- Holds the fixed end of a flexible 20 mm cable conduit beside a mains box on a robot cart.
- The box offers a flat upright side with two M5 threads, one 24 mm above the other.
- The conduit ends in an M25 fitting: a hexagon, 32 mm over its corners, on one side of its seat, a 30 mm lock nut 5 mm high on the other.
- The fitting's axis is level and runs along the box's side, 28 mm away from it. Its seat lies 24 mm from the line of the two threads.
- As the robot's arm moves, the conduit pulls along its axis with up to 50 N.
- Indoors; 150 a year.

Two flat seats at right angles call for one bent piece of sheet: 2 mm DC01, laser-cut, bent once and powder coated.

The leg for the fitting is 50 mm long and 44 mm wide, with a 25.5 mm hole 28 mm from the corner. The fitting's hexagon measures 32 mm over its corners, so it lies wholly on flat metal and stays 8 mm clear of the bend. The other leg is 34 mm long, with two 5.5 mm holes 24 mm from the corner. There the screw heads are clear of the lock nut and a key reaches them.

The conduit's pull bends the screwed leg: 50 N × 27 mm = 1,350 Nmm. At the screw holes 33 mm of width is left, a section modulus of 22 mm³, so the stress is about 61 MPa. That is under half the yield of this soft steel.

CAD program (CadQuery, mm):

```python
"""Conduit bracket. Its corner lies at the origin; the leg along +y is screwed to the mains box"""

import cadquery as cq

BRACKET = (50, 34, 44)
BRACKET_T = 2
BRACKET_FITTING = 28
BRACKET_SCREWS = ((24, -12), (24, 12))
FITTING_HOLE = 25.5  # for the M25 fitting at each end of the conduit
CLEAR = {2.5: 2.9, 3: 3.4, 4: 4.5, 5: 5.5, 6: 6.6, 8: 9, 10: 11, 12: 13.5}


def bent_angle(leg_u, leg_v, t, r, width):
    """A sheet bent square, its outer corner at the origin and its legs along -u and +v."""
    return (
        cq.Workplane("XY")
        .moveTo(-leg_u, 0)
        .lineTo(-(r + t), 0)
        .tangentArcPoint((0, r + t), relative=False)
        .lineTo(0, leg_v)
        .lineTo(-t, leg_v)
        .lineTo(-t, r + t)
        .tangentArcPoint((-(r + t), t), relative=False)
        .lineTo(-leg_u, t)
        .close()
        .extrude(width / 2, both=True)
    )


long, short, wide = BRACKET
bracket = (
    bent_angle(long, short, BRACKET_T, BRACKET_T, wide)
    .copyWorkplane(cq.Workplane("XZ"))
    .pushPoints([(-BRACKET_FITTING, 0)])
    .hole(FITTING_HOLE, BRACKET_T)
    .copyWorkplane(cq.Workplane("YZ"))
    .pushPoints(BRACKET_SCREWS)
    .hole(CLEAR[5], BRACKET_T)
)

result = bracket
```
